The first gear of a servo sits on the motor's shaft. Heights are in mm above the motor's front face.

- Shaft: 1.5 mm across with a flat 0.6 mm from its centre. The flat starts at 0.55 and the shaft ends at 1.5.
- The rotor is delicate and may not take any pressing force.
- The motor's own collar reaches 0.3.
- Mating wheel: 51 teeth, module 0.3 mm, 20 degrees, shifted in by 0.5 module, centres 9.15 mm, from 0.45 to 1.25.
- It turns inside a bore of 4.3 mm whose ceiling is at 1.7.
- 11.7 mN m at stall, which is 8 N on the teeth, and 22,200 rpm free.
- One per servo, 5,000 servos a year.

At 9.15 mm centres and module 0.3, a 51-tooth wheel leaves 10 teeth for the pinion. So few would be undercut, so they are shifted out by half a module. They would then end almost in a point, about 0.01 mm wide; taking 0.045 mm off the tips leaves a land of 0.09 mm and a diameter of 3.81 mm, well inside the bore.

The bore copies the shaft and its flat with 0.02 mm of play. The pinion slides on by hand and retaining compound holds it, so nothing presses on the rotor, and the flat carries the torque. A countersunk mouth passes over the start of the flat.

It is 1.1 mm long, from 0.4 mm to the shaft's end, and covers the whole wheel. Eight newtons is a light load, so 42CrMo4 is turned, broached and hobbed as sold, without hardening.

The part in CadQuery (millimetres):

```python
"""Motor pinion. It slides on to the end of the shaft's flat and is bonded, so no force goes through the rotor.

Drawn upside down: z = 0 is at the shaft's end, 1.5 above the motor's front face, and the mouth, at z = 1.1, faces the motor.
"""

import math
import cadquery as cq

EDGE_BREAK = 0.15


class Gear:
    """Involute spur teeth; backlash is this gear's share, and top is taken off the tips, in modules."""

    def __init__(self, module, teeth, shift, backlash, top=0):
        self.module = module
        self.teeth = teeth
        self.shift = shift
        self.backlash = backlash
        self.top = top

    @property
    def pitch_r(self):
        return self.module * self.teeth / 2

    @property
    def tip_r(self):
        return self.pitch_r + self.module * (1 + self.shift - self.top)

    @property
    def root_r(self):
        return self.pitch_r - self.module * (1.25 - self.shift)

    def half_tooth(self, r):
        """Half the angle that a tooth takes at radius r."""
        a = math.radians(PRESSURE_ANGLE)
        b = math.acos(min(1, self.pitch_r * math.cos(a) / r))
        thick = self.module * (math.pi / 2 + 2 * self.shift * math.tan(a)) - self.backlash
        return math.degrees(thick / 2 / self.pitch_r + math.tan(a) - a - math.tan(b) + b)


PRESSURE_ANGLE, SHIFT = 20, 0.5
FAST_LASH = 0.04
MOTOR_PINION = Gear(0.3, 10, SHIFT, FAST_LASH, 0.15)
BOND_PLAY = 0.02
TOOTH_BREAK = 0.1
MOTOR_SHAFT_D = 1.5
MOTOR_FLAT = 0.6
MOTOR_PINION_L = 1.1


def polar(r, degrees):
    return r * math.cos(math.radians(degrees)), r * math.sin(math.radians(degrees))


def tooth_gap(gear, length):
    """The first gap of a gear, with a round root; a tooth stands on +x."""
    pitch = 360 / gear.teeth
    foot, tip = gear.root_r + gear.module / 4, gear.tip_r + 0.02
    start = gear.pitch_r * math.cos(math.radians(PRESSURE_ANGLE))
    radii = (foot, start, (3 * start + 2 * tip) / 5, tip)
    near = [polar(r, gear.half_tooth(r)) for r in radii]
    far = [polar(r, pitch - gear.half_tooth(r)) for r in radii]
    return (
        cq.Workplane("XY")
        .moveTo(*near[0])
        .lineTo(*near[1])
        .threePointArc(near[2], near[3])
        .lineTo(*polar(tip + gear.module, pitch / 2))
        .lineTo(*far[3])
        .threePointArc(far[2], far[1])
        .lineTo(*far[0])
        .threePointArc(polar(gear.root_r, pitch / 2), near[0])
        .close()
        .extrude(length)
    )


def countersink(d, z):
    return (
        cq.Workplane("XZ")
        .polyline([(0, z), (d / 2, z), (0, z - d / 2)])
        .close()
        .revolve(360, (0, 0, 0), (0, 1, 0))
    )


MOTOR_MOUTH = MOTOR_SHAFT_D + 2 * EDGE_BREAK


def flatted(d, flat, length):
    """A round bar with a flat on +x, so far from its centre."""
    y = math.sqrt((d / 2) ** 2 - flat ** 2)
    return (
        cq.Workplane("XY")
        .moveTo(flat, y)
        .threePointArc((-d / 2, 0), (flat, -y))
        .close()
        .extrude(length)
    )


gear = MOTOR_PINION
face = MOTOR_PINION_L
hole = flatted(MOTOR_SHAFT_D + BOND_PLAY, MOTOR_FLAT + BOND_PLAY / 2, face)
mouth_d = MOTOR_MOUTH

part = cq.Workplane("XY").circle(gear.tip_r).extrude(face).edges("%CIRCLE").chamfer(TOOTH_BREAK)

gap = tooth_gap(gear, face)
for i in range(gear.teeth):
    part = part.cut(gap.rotate((0, 0, 0), (0, 0, 1), i * 360 / gear.teeth))

result = part.cut(hole).cut(countersink(mouth_d, face))
```
